A conveyor belt slides over this plate two shifts a day without lubricant. It lies in the frame's recess, 140.4 mm wide and 3.2 mm deep. Along the recess's centreline runs a channel 12.6 mm wide, its floor 7.1 mm below the running surface. The frame's deck is 2.5 mm thick, but 5 mm in two strips 10 mm wide, 44 mm either side of the centreline. The frame is 1,100 mm long. When the tail is pushed in, a cross link touches the frame's end with its top 0.5 mm below the running surface.

The belt is 152 mm wide. The V-guide on its inside, 5 mm wide at the root, 3 mm at the tip and 3 mm high, has to be steered along the centreline. Up to 5 kg moves on the belt, and 30 kg may rest on it. Dry room; 2,000 a year.

Sliding wear decides the surface: the plate is hard anodised, and as a separate piece it can have that finish without the frame. It is a 6063-T6 extrusion, since the section is constant over its 1,100 mm. Any longer at the tail, and the cross link would strike it.

The V-guide needs a groove 3.5 mm deep, which would cut right through a 3.2 mm plate. A keel under the middle therefore carries the groove and leaves 3.2 mm below its floor. The groove is 6 mm wide at the mouth, so the guide has 0.5 mm of play a side at its root. The keel stays 0.4 mm clear of the channel's floor, so that the plate seats on its wings alone.

At 140 mm wide it has 0.2 mm a side in the recess. Six M4 screws go into the deck's thick strips. Their heads are countersunk, because the belt runs over them.

CAD program (CadQuery, mm):

```python
"""Bedplate."""

import cadquery as cq

SIDES = (-1, 1)
CLEAR = {3: 3.4, 4: 4.5, 5: 5.5, 6: 6.6, 8: 9}
SINK = {3: 6.8, 4: 9, 5: 11.3, 6: 13.5}  # ISO 10642
DIE_R = 0.5  # corners of extrusions
GROOVE_W, GROOVE_FLOOR, GROOVE_H = 6, 3.6, 3.5
FRAME_L = 1100
BED_W = 140
BED_T = 3.2
KEEL_W = 11
KEEL_FOOT = 8.6
KEEL_H = GROOVE_H + BED_T
BED_SCREW_X = 44
BED_SCREW_YS = (-480, 0, 480)


def both_sides(half):
    """The points of an outline that is symmetric about x = 0."""
    return half + [(-x, y) for x, y in reversed(half)]


def bedplate_section():
    return both_sides([(GROOVE_FLOOR / 2, -GROOVE_H), (GROOVE_W / 2, 0), (BED_W / 2, 0), (BED_W / 2, -BED_T), (KEEL_W / 2, -BED_T), (KEEL_FOOT / 2, -KEEL_H)])


result = (
    cq.Workplane("XZ", origin=(0, FRAME_L / 2, 0))
    .polyline(bedplate_section())
    .close()
    .extrude(FRAME_L)
    .edges("|Y")
    .fillet(DIE_R)
    .copyWorkplane(cq.Workplane("XY"))
    .pushPoints([(s * BED_SCREW_X, y) for s in SIDES for y in BED_SCREW_YS])
    .cskHole(CLEAR[4], SINK[4], 90)
)
```
